- Front left upright of a delivery robot's cabinet. It guides two sliding doors and carries two shelves.
- Datum: x 0 on the inner face, outward; y 0 on the front face, rearward; z 0 at the foot.
- Two 9 mm door rails on outer faces. Lower door: x 7.5, y 34.5, eight M3 screws from z 203 to 623. Upper door: x 17, y 86.5, eight from z 87 to 527.
- Drive shaft bearings, 22 mm: y 58, z 690; y 110, z 35. Belt idlers: y 58, z 245; y 110, z 480.
- Lock, M10 × 1 nose: y 18, z 315.
- Shelves and top plate lie against the inner face, undersides at z 45, 325 and 670.
- Front cover: M4 at x 8, z 93, 278, 378 and 633. Floor: M5 at x 7, y 5.8 and x 8.5, y 77.
- Shelf screws, M4: y 24.6, z 52.2 and 332.2; y 64.1, z 52.6 and 332.6. Top plate: M4 at y 24.5, z 685.
- Two stays for the side panel, on the inner side behind the step: M4 at y 116, z 207, 229, 387 and 409.
- Door buffers, M4 studs in line with the rails: lower door z 173 and 653; upper door z 59 and 555.
- Idlers' tensioners: M4 at y 58, z 207 and 225; y 110, z 500 and 518.
- The end switches sit on the right post only; their four M3 holes stay empty here.
- Loads: 7.5 kg a shelf, shared by four posts; 80 N along a rail.
- 3,000 a year, indoors.

Both rails need long, straight, parallel faces at two depths. An extrusion gives these in one section, so the post is 6063-T6, sawn to 706 mm and then drilled, tapped and reamed.

The web is 4.5 thick. Under each rail it thickens to 7.5 over a width of 21.5, which gives the M3 screws enough thread. The second seat lies 9.5 further out and 52 further back, so the doors' guides pass each other. A solid step 12 mm deep joins the two levels, and takes the rear foot screw.

The bearing holes are reamed to 21.99 in the web beside each rail, so shaft and rail are set by the same part. Shelves and top plate rest on dowels in blind holes of the inner face. Their countersunk screws enter from outside and lie flush, clear of the moving carriers. The lock screws straight into a thread through the post, without a bracket.

CAD program (build123d, mm):

```python
"""Left post, drawn where it stands in the robot: x 0 is the robot's middle and z 0 the ground.
The brief's datum lies at x -165, y -156, z 252, and outward is -x."""

import math
from functools import cache
from build123d import *

SIDES = (1, -1)  # right, left
RIGHT = (1, 0, 0)
LEFT = (-1, 0, 0)
BACK = (0, 1, 0)
CLEAR = {3: 3.4, 4: 4.5, 5: 5.5, 6: 6.6, 8: 9}  # clearance holes, ISO 273
SINK = 2.24  # countersunk head over its thread, ISO 10642
LEAD_IN = 0.4  # chamfer on bores that something is pressed into
BORE_GRIP = 0.02
DOWEL = (4, 16)
DOWEL_GRIP = 0.02
WALL = 3
DOOR_EDGE = -160.5
JAMB = DOOR_EDGE + 1.5
DATUM_Z = 630  # the row of screws that locates side panels and front frame
FRAME_SCREW_X, FRAME_SCREW_Z = 173, (345, 530, DATUM_Z, 885)
BAYS = {"lower": (320, 235), "upper": (600, 315)}  # floor, height
MOUTH = JAMB + WALL
LINER_DRAFT = 0.55
CASTOR_H = 81
BOTTOM_T, SPACER_H, DECK_T, COLUMN_H, FLOOR_T = 5, 100, 4, 58, 4
BOTTOM = CASTOR_H + BOTTOM_T  # upper faces of the three plates
DECK = BOTTOM + SPACER_H + DECK_T
FLOOR = DECK + COLUMN_H + FLOOR_T
POST_X, POST_WEB, POST_SEAT, POST_TOP = 165, 4.5, 7.5, 958
POST_FOOT, POST_BACK, POST_STEP = (179, -144.5), -30.5, (-85, -73)
POST_SCREWS = [(172, -150.2), (173.5, -79)]
SHELF_LIP = 21
SHELF_SCREW_Y = (-131.5, -92, 144)
SHELF_DROP = 13
LEDGE_Y = -79
LEDGE_IN = 6
TOP_T, TOP = 2, 924
TOP_SCREW_Y, TOP_SCREW_Z = SHELF_SCREW_Y[::2], 937
LEVEL = (9.5, 52)  # the upper door's guide lies this far outside and behind the lower door's
RAIL_Y = -121.5
RAIL_H = 10
RAIL_PITCH = 20
CARRIAGE_L = 39.9
CARRIAGE_SPAN = 120
CARRIAGES_L = CARRIAGE_SPAN + CARRIAGE_L
BELT_Y = -98
BELT_SPAN = 445
DOORS = {"lower": (0, 525, 280, 942), "upper": (1, 707, -296, 287)}
CARRIER_T = 3
CARRIER_H = CARRIAGE_SPAN + 70
BUFFER, BUFFER_STUD = (10, 14), (4, 6)  # it stands higher than the carrier, whose end it stops
SWITCH_LANE = -10.5
SWITCH_HOLE = 16
SWITCH_GAP = 4
LOCK_NOSE = (10, 14)
BOLT_D = 6
BOLT_PLAY = 0.5
LOCK_HOLE, CARRIER_TAIL = (-138, 42), (-33, 14)  # y, and height over the carrier's middle; y of the tail's end, and its half height
STAY_Z = (470, 650)
FOOT_Y, FOOT_PITCH = -40, 22
TENSIONER_SCREWS = (20, 38)
NUT_ROOM = 16
DOOR_BEARING = (8, 22, 7)  # F608
DOOR_BEARING_SEAT = DOOR_BEARING[1] - BORE_GRIP / 2  # K7, for the small bearing


def slope(degrees):
    return math.tan(math.radians(degrees))


def at_z(z):
    return Plane.XY.offset(z)


def pin(at, way, d, length, draft=0):
    """A round pin or hole from a point along a direction; it grows by its draft."""
    if draft:
        return Solid.make_cone(d / 2, d / 2 + length * slope(draft), length, Plane(at, z_dir=way))
    return Solid.make_cylinder(d / 2, length, Plane(at, z_dir=way))


def countersink(at, way, size, length):
    """The hole for a countersunk screw that enters at a point."""
    head = SINK * size
    return pin(at, way, head, (head - CLEAR[size]) / 2, -45) + pin(at, way, CLEAR[size], length) + pin(at, -Vector(way), head, 1)


def lead_in(at, way, d):
    """The chamfer at a bore's mouth."""
    return pin(at, way, d + 2 * LEAD_IN, 2 * LEAD_IN, -45)


def upright(outline, z0, z1, draft=0):
    """An outline in plan, raised from z0 to z1."""
    with BuildPart() as body:
        with BuildSketch(at_z(z0)):
            add(outline)
        extrude(amount=z1 - z0, taper=draft)
    return body.part


def polygon(points):
    """A face from corners (u, v) or (u, v, radius)."""
    turn = sum(a[0] * b[1] - b[0] * a[1] for a, b in zip(points, [*points[1:], points[0]]))
    with BuildSketch() as face:
        Polygon(*[p[:2] for p in (points if turn > 0 else points[::-1])], align=None)
        for p in points:
            if len(p) == 3 and p[2]:
                fillet(face.vertices().sort_by_distance((*p[:2], 0))[0], p[2])
    return face.sketch


def turned(profile):
    """A profile (radius, z), revolved about z."""
    with BuildPart() as body:
        with BuildSketch(Plane.XZ):
            add(polygon(profile))
        revolve(axis=Axis.Z)
    return body.part


def level(door):
    """How far a door's guide lies outside and behind the lower door's."""
    return DOORS[door][0] * LEVEL[0], DOORS[door][0] * LEVEL[1]


def carrier_x(door):
    """The carrier's inner face, on the carriage."""
    return POST_X + POST_SEAT + RAIL_H + level(door)[0]


def shelf_place(bay):
    """A shelf lies along its liner's floor, which rises by the draft."""
    return Location((0, MOUTH, BAYS[bay][0] - WALL), (LINER_DRAFT, 0, 0)) * Location((0, -MOUTH, 0))


def tapped(d, depth, z, way):
    """A blind tapped hole on the axis, with the tap drill's run-out and point."""
    core = {3: 2.5, 4: 3.3, 5: 4.2, 6: 5, 8: 6.8}[d] / 2
    run = depth + 5 * (d / 2 - core) + 0.5
    return turned([(0, z), (d / 2, z), (d / 2, z + way * depth), (core, z + way * depth), (core, z + way * run), (0, z + way * (run + core * slope(20)))])


def dowel_hole(at, way, depth):
    """A blind hole that is reamed to grip a dowel, with the drill's point."""
    r = (DOWEL[0] - DOWEL_GRIP) / 2
    return Plane(at, z_dir=way).location * turned([(0, 0), (r + LEAD_IN, 0), (r, LEAD_IN), (r, depth + 1), (0, depth + 1 + r * slope(20))])


def idler_z(door):
    return DOORS[door][3] + math.copysign(BELT_SPAN, DOORS[door][1] - DOORS[door][3])


def tensioner_screws(door):
    return [idler_z(door) + math.copysign(d, -DOORS[door][2]) for d in TENSIONER_SCREWS]


def rail_holes(door):
    """Every third of a rail's holes takes a screw."""
    _, z, travel, _ = DOORS[door]
    last = int((abs(travel) + CARRIAGES_L - 11) // RAIL_PITCH) * RAIL_PITCH / 2
    return [z + travel / 2 + s * (last - 3 * k * RAIL_PITCH) for s in SIDES for k in range(4)]


def travel_ends(door):
    """Where the leading carriage's end face stands at each end of its travel, and the way outward."""
    _, z, travel, _ = DOORS[door]
    way = math.copysign(1, travel)
    return [(z - way * CARRIAGES_L / 2, -way), (z + travel + way * CARRIAGES_L / 2, way)]


def buffer_z(door):
    """The stops that the carriers' ends meet."""
    return [z + way * (CARRIER_H - CARRIAGES_L + BUFFER[0]) / 2 for z, way in travel_ends(door)]


FOOT_X = POST_X + LEVEL[0]  # the post's inner face behind its step
UPPER_LOCK_AT = (carrier_x("upper") + CARRIER_T / 2, CARRIER_TAIL[0] + 1.7 + LOCK_NOSE[1], DOORS["upper"][1] - CARRIER_TAIL[1] - BOLT_PLAY - BOLT_D / 2)
LOWER_LOCK_AT = (-POST_X, LOCK_HOLE[0], DOORS["lower"][1] + LOCK_HOLE[1])


def foot_screws(side):
    """Heights of the screws that hold the stays, and on the right the lock's bracket."""
    return [z + s * FOOT_PITCH / 2 for z in STAY_Z + UPPER_LOCK_AT[2:] * (side > 0) for s in SIDES]


def shelf_screws(bay):
    return [tuple((shelf_place(bay) * Pos(0, y, -SHELF_DROP)).position)[1:] for y in SHELF_SCREW_Y]


TOP_SCREWS = [(y, TOP_SCREW_Z) for y in TOP_SCREW_Y]


def post_sinks(spots):
    """Where the screws of a shelf or the top plate enter the right posts, from outside."""
    return [(POST_X + (POST_SEAT if y < RAIL_Y else POST_WEB), y, z) for y, z in spots]


FRAME_SINKS = post_sinks([spot for bay in BAYS for spot in shelf_screws(bay)] + TOP_SCREWS)


def ledges(y):
    """Heights of the dowels that the shelves and the top plate lie on."""
    return [(shelf_place(bay) * Pos(0, y, -SHELF_LIP - DOWEL[0] / 2)).position.Z for bay in BAYS] + [TOP - TOP_T - DOWEL[0] / 2]


POST_THREAD = 14


def post_section():
    """The front post's extrusion: a foot for the frame, and two levels, each with a rail seat and a lane for the belt."""
    web, seat, (dx, dy) = POST_X + POST_WEB, POST_X + POST_SEAT, LEVEL
    corners = [(POST_X, MOUTH), (POST_FOOT[0], MOUTH), POST_FOOT, (web, POST_FOOT[1]), (web, RAIL_Y - 15.5), (seat, RAIL_Y - 15.5), (seat, RAIL_Y + 6), (web, RAIL_Y + 6), (web, POST_STEP[0]),
               (seat + dx, POST_STEP[0]), (seat + dx, RAIL_Y + dy + 6), (web + dx, RAIL_Y + dy + 6), (web + dx, POST_BACK), (POST_X + dx, POST_BACK), (POST_X + dx, POST_STEP[1]), (POST_X, POST_STEP[1])]
    return [(*p, 0.5) for p in corners]


def post_holes(side):
    """Holes that enter a post from outside, drawn on the right: x of the face, y, z, diameter, and depth if blind."""
    web, seat = POST_X + POST_WEB, POST_X + POST_SEAT
    holes = [(FOOT_X + POST_WEB, FOOT_Y, z, 4, 0) for z in foot_screws(side)]
    for door, (blind, _, _, shaft) in DOORS.items():
        dx, dy = level(door)
        holes += [(seat + dx, RAIL_Y + dy, z, 3, 0) for z in rail_holes(door)] + [(seat + dx, RAIL_Y + dy, z, BUFFER_STUD[0], 0) for z in buffer_z(door)]
        holes += [(seat + dx, RAIL_Y + dy + SWITCH_LANE, z + way * (SWITCH_GAP + SWITCH_HOLE), 3, 7 * blind) for z, way in travel_ends(door)]
        holes += [(web + dx, BELT_Y + dy, z, 4, 0) for z in tensioner_screws(door)] + [(web + dx, BELT_Y + dy, shaft, DOOR_BEARING_SEAT, 0), (web + dx, BELT_Y + dy, idler_z(door), NUT_ROOM, 0)]
    return holes


def front_post(side):
    with BuildPart() as post:
        add(upright(polygon(post_section()), FLOOR, POST_TOP))
        add([Location((x, y, z), (0, 90, 0)) * tapped(d, depth, 0, -1) if depth else pin((x, y, z), LEFT, d, POST_SEAT + 0.5) for x, y, z, d, depth in post_holes(side)], mode=Mode.SUBTRACT)
        add([lead_in((x, y, z), LEFT, d) for x, y, z, d, _ in post_holes(side) if d == DOOR_BEARING_SEAT], mode=Mode.SUBTRACT)
        add([countersink(at, LEFT, 4, POST_SEAT) for at in FRAME_SINKS if at[1] < 0], mode=Mode.SUBTRACT)
        add([dowel_hole((POST_X, LEDGE_Y, z), RIGHT, LEDGE_IN) for z in ledges(LEDGE_Y)], mode=Mode.SUBTRACT)
        add([pin((FRAME_SCREW_X, MOUTH, z), BACK, 4, POST_FOOT[1] - MOUTH) for z in FRAME_SCREW_Z], mode=Mode.SUBTRACT)
        add([Pos(x, y) * tapped(5, POST_THREAD, FLOOR, 1) for x, y in POST_SCREWS], mode=Mode.SUBTRACT)
        if side < 0:
            mirror(about=Plane.YZ, mode=Mode.REPLACE)
            add(pin(LOWER_LOCK_AT, LEFT, LOCK_NOSE[0], POST_SEAT), mode=Mode.SUBTRACT)  # tapped for the lower door's lock
    return post.part


@cache
def make_left_post():
    return front_post(-1)


result = make_left_post()
```
